Two equal lugs hang a trolley's drawbar under the front axle beam, so that it can tilt over door sills and still steer the axle. That makes 40 lugs a year.

With the hinge axis as datum, the beam's flat underside is 35 mm above. The beam is 100 mm wide, and its edges are rounded to 8 mm. The hinge pin is 16 mm. Between the lugs lies a 160 mm sleeve, and their inner faces are to stand 161 mm apart. Stay within 45 mm below the axis, for the floor's sake.

Steering is the hard case: 1,300 N square across the drawbar's end, 950 mm away, arrives as a couple of about 7.2 kN on each lug, one forward and one back. Pins are changed with hand tools.

Forward and backward force at the pin bends the lug where it meets the beam, so it is widest there: 80 mm, which just fits the 84 mm of flat between the beam's rounded edges. With 10 mm of thickness, 7.2 kN × 35 mm over 10,700 mm³ gives 24 MPa. The 1,300 N also push one lug sideways, which adds 1,300 × 35/1,333 = 34 MPa. The pin bears with 7,200/(16 × 10) = 45 MPa. S235 is ample for all this and welds easily to the beam.

The lug tapers to 48 mm at its foot, 24 mm below the axis, with 18 mm corner radii. At the pin's height 22 mm of metal remains on each side of the hole.

The hole is 16.5 mm, so that the pin still passes both lugs after welding and can be pushed out by hand. The outline is laser cut, the hole drilled, and the lug painted with the bogie.

CAD program (CadQuery, mm):

```python
"""Pivot cheek. Hangs under the axle beam; the pin is the origin, y is the height."""

import cadquery as cq

HITCH_Z = 185
JAW_GAP = 40
EYE_T = 20
POST = (60, 60, 3)
CASTOR_H = 240
PAD_T = 10
PIVOT_PIN = 16
CHEEK_T = 10
CHEEK_W = 80
CHEEK_R = 24
DRAWBAR_Z = HITCH_Z - JAW_GAP / 2 + EYE_T + POST[1] / 2


def mirrored(half):
    """A whole outline, anticlockwise, from its right half."""
    return [*half, *[(-x, y) for x, y in half[::-1] if x]]


BEAM_Z = CASTOR_H + PAD_T

cheek = (
    cq.Workplane("XY")
    .polyline(mirrored([(CHEEK_R, -CHEEK_R), (CHEEK_W / 2, BEAM_Z - DRAWBAR_Z)]))
    .close()
    .extrude(CHEEK_T)
    .edges("|Z")
    .edges("<Y")
    .fillet(18)
    .faces(">Z")
    .workplane(origin=(0, 0, 0))
    .hole(PIVOT_PIN + 0.5)
)

result = cheek
```
